A foot pedal on a sweeper lifts a rubber litter flap through a link. I need the lever that connects the link to the flap's bar.

The bar is 19.05 mm square and its axis is the datum, with y rearward and z up. The link's pin is at y −39, z −22.5, so 45 mm from the axis. It is a shoulder screw with an M6 thread 9 mm long, screwed into the lever from the machine's middle. The frame's side plate is 9.8 mm outboard of the lever's inner face, and neither lever nor screw may rub on it.

A foot force of 100 N puts up to 280 N into the link. Above the bar, a rubber seal leaves 24 mm from the axis. The lever stays on the bar for good, in dust and wash water. Quantity: 1,200 a year.

The link's screw sets the thickness. A 6.35 mm plate gives its M6 thread a full diameter of hold and stays 3.4 mm clear of the side plate; the 9 mm thread comes out by 2.65 mm and stays 0.8 mm clear. The plate is S235, laser-cut, and coated with the bar after welding.

A 19.35 mm square hole slips over the bar with 0.15 mm a side. The lever could turn by almost 1° in that gap before the bar's corners bear, so the weld carries the torque. A 2 mm fillet all round the bar, on the lever's outer face, has a throat of 1.4 mm and sees 280 × 45 / (4 × 19 × 1.4 × 9.5) = 12 MPa; it stays 1.4 mm clear of the side plate. The hub has a 23 mm radius, which stays 1 mm under the seal and leaves 9 mm of steel outside the hole's corners.

The other end has a 12 mm radius round a 6 mm hole, tapped M6. Even with the full 45 mm as lever, 280 × 45 / 610 = 21 MPa in the 24 mm wide section, so the outline simply runs straight between the two ends.

CAD program (CadQuery, mm):

```python
"""Flap lever. Its inner face is in line with the pedal's; the bar's end stands out beyond it, and alone runs on the side plate."""

import math
import cadquery as cq


def polar(length, angle, centre=(0, 0)):
    a = math.radians(angle)
    return (centre[0] + length * math.cos(a), centre[1] + length * math.sin(a))


def side_view(x=0):
    """The plane at x, with the machine's y and z as its axes."""
    return cq.Workplane("YZ", origin=(x, 0, 0))


HEAVY = 6.35
THICK = 9.53
FLAP_BAR = 19.05
FLAP_HUB = 23
PIN_END = 12
PIN_REACH = 45
PIN_ANGLE = 210

pin = polar(PIN_REACH, PIN_ANGLE)
# the straight sides touch both round ends at this angle from the lever's line
touch = math.degrees(math.acos((FLAP_HUB - PIN_END) / PIN_REACH))

lever = (
    side_view(-THICK / 2)
    .moveTo(*polar(FLAP_HUB, PIN_ANGLE + touch))
    .threePointArc(polar(FLAP_HUB, PIN_ANGLE + 180), polar(FLAP_HUB, PIN_ANGLE - touch))
    .lineTo(*polar(PIN_END, PIN_ANGLE - touch, pin))
    .threePointArc(polar(PIN_END, PIN_ANGLE, pin), polar(PIN_END, PIN_ANGLE + touch, pin))
    .close()
    .moveTo(0, 0)
    .rect(FLAP_BAR + 0.3, FLAP_BAR + 0.3)
    .moveTo(*pin)
    .circle(6 / 2)
    .extrude(HEAVY)
)

result = lever
```
